The metal lever of a baby nail clipper needs a warm, smooth cover, which also acts as its end stop. Take x along the lever and z up, both from the hinge axis.

- The lever has a recess with its floor at z = 0.6, starting at x = 6 and 8.4 mm wide between rims that end at z = 1.1.
- Two 2.2 mm holes pass through it at x = 9.2 and 28, countersunk to 3.2 mm over the last 0.6 mm before the far face, z = -1.5. Nothing may stand out there, where the thumb presses.
- In front a hump slopes from x = 4.6 at z = 1.1 to x = 1.8 at z = 3.6.
- An abrasive pad, 0.5 mm thick, fills the recess from x = 30.6 on. Its front end must be kept from lifting.
- The lever stops when the cover's flat top, at z = 3.6, lands on the plastic holder at about x = 16, with up to 52 N.
- Wet hands and soap; 300,000 a year.

Landing plastic on plastic spares the holder from metal edges, so the cover is a solid ABS bar, 3 mm deep over the recess. Its flat top at z = 3.6 sets where the lever stops.

Two 2 mm pegs, moulded with the bar, go through the lever's holes. A hot punch spreads their ends into the countersinks, flush with the thumb side. That fastens the cover without screws or glue, and the pegs' 1 degree draft lets them leave the mould. The model shows the pegs after staking. The mould must make them plain, without heads, and 2.7 mm long from the recess floor: they then stand out 0.6 mm past the thumb side, and their last 1.2 mm holds the 3.5 mm³ that fills each countersink.

The underside follows the lever: down the hump, along the recess floor, then up over the pad. It overlaps the pad by 2 mm and so clamps its free end. The bar has 0.15 mm of room at each rim.

The sides lean in by 15 degrees and the rear end slopes down to the pad. These bevels release the part from its mould, and with the 0.3 mm rounding on top they leave no hard edge for the fingers.

The model, in FreeCAD:

```python
"""Lever cover, shown with its pegs staked; they are moulded plain and longer."""

from math import cos, radians, sin, tan

import FreeCAD as App
import Part
from FreeCAD import Vector

LIFT = 41.5
LEVER_L = 38.7
LEVER_W = 9.8
ARM_TOP = 1.1
ARM_BOTTOM = -1.5
ARM_START = 6
HEEL = 3.9
RIM = 0.7
RECESS = 0.5
COVER_TOP, COVER_END, COVER_SLOPE, COVER_BEVEL, COVER_LAND, COVER_R = 3.6, 32.6, 3, 15, 0.4, 0.3
PEG_XS, PEG_D, PEG_PLAY, PEG_DRAFT = (9.2, 28), 2, 0.2, 1
STAKE_D, STAKE_H = 3.2, 0.6  # the pegs' heads, heat staked flush into the lever's thumb side
COVER_PLAY, PAD_PLAY, PAD_LAP = 0.15, 0.2, 2  # room at each side in the lever's recess; the cover clamps the pad's end
RECESS_Z = ARM_TOP - RECESS


def slope(angle):
    return tan(radians(angle))


def hump_back(height):
    """Where the back of the lever's hump has this height."""
    return (HEEL - height * cos(radians(LIFT))) / sin(radians(LIFT))


def cover_underside():
    """The cover's lower edge from the side: down the hump, along the recess, and over the pad's end."""
    land, deck, start, end = COVER_TOP - COVER_LAND, ARM_TOP + COVER_PLAY, ARM_START + COVER_PLAY, COVER_END - PAD_LAP - PAD_PLAY
    return [(hump_back(land) + 1.5 * COVER_PLAY, land), (hump_back(deck) + 1.5 * COVER_PLAY, deck), (start, deck),
            (start + 0.1, RECESS_Z), (end - 0.1, RECESS_Z), (end, ARM_TOP), (COVER_END, ARM_TOP)]


def prism(points, direction):
    """The closed polygon through these points, extruded."""
    return Part.Face(Part.makePolygon(points + points[:1])).extrude(direction)


under, half = cover_underside(), LEVER_W / 2 - RIM - COVER_PLAY
front, top = under[0][0], half - (COVER_TOP - ARM_TOP) * slope(COVER_BEVEL)

section = prism(
    [Vector(0, y, z) for y, z in [
        (half, 0), (half, ARM_TOP), (top, COVER_TOP), (-top, COVER_TOP), (-half, ARM_TOP), (-half, 0)]],
    Vector(LEVER_L, 0, 0),
)
side = under + [(COVER_END, ARM_TOP + COVER_LAND), (COVER_END - COVER_SLOPE, COVER_TOP), (front + 0.1, COVER_TOP)]
cover = prism([Vector(x, -LEVER_W / 2, z) for x, z in side], Vector(0, LEVER_W, 0))
cover = cover.common(section).removeSplitter()
top_face = max(cover.Faces, key=lambda face: face.CenterOfMass.z)
cover = cover.makeFillet(COVER_R, top_face.Edges)

# pegs
head_z = ARM_BOTTOM + STAKE_H
neck_r = PEG_D / 2 - (RECESS_Z - head_z) * slope(PEG_DRAFT)
for x in PEG_XS:
    shank = Part.makeCone(neck_r, PEG_D / 2, RECESS_Z - head_z, Vector(x, 0, head_z))
    head = Part.makeCone(STAKE_D / 2, (PEG_D + PEG_PLAY) / 2, STAKE_H, Vector(x, 0, ARM_BOTTOM))
    cover = cover.fuse(shank.fuse(head))

result = cover.removeSplitter()
Part.show(result)
```
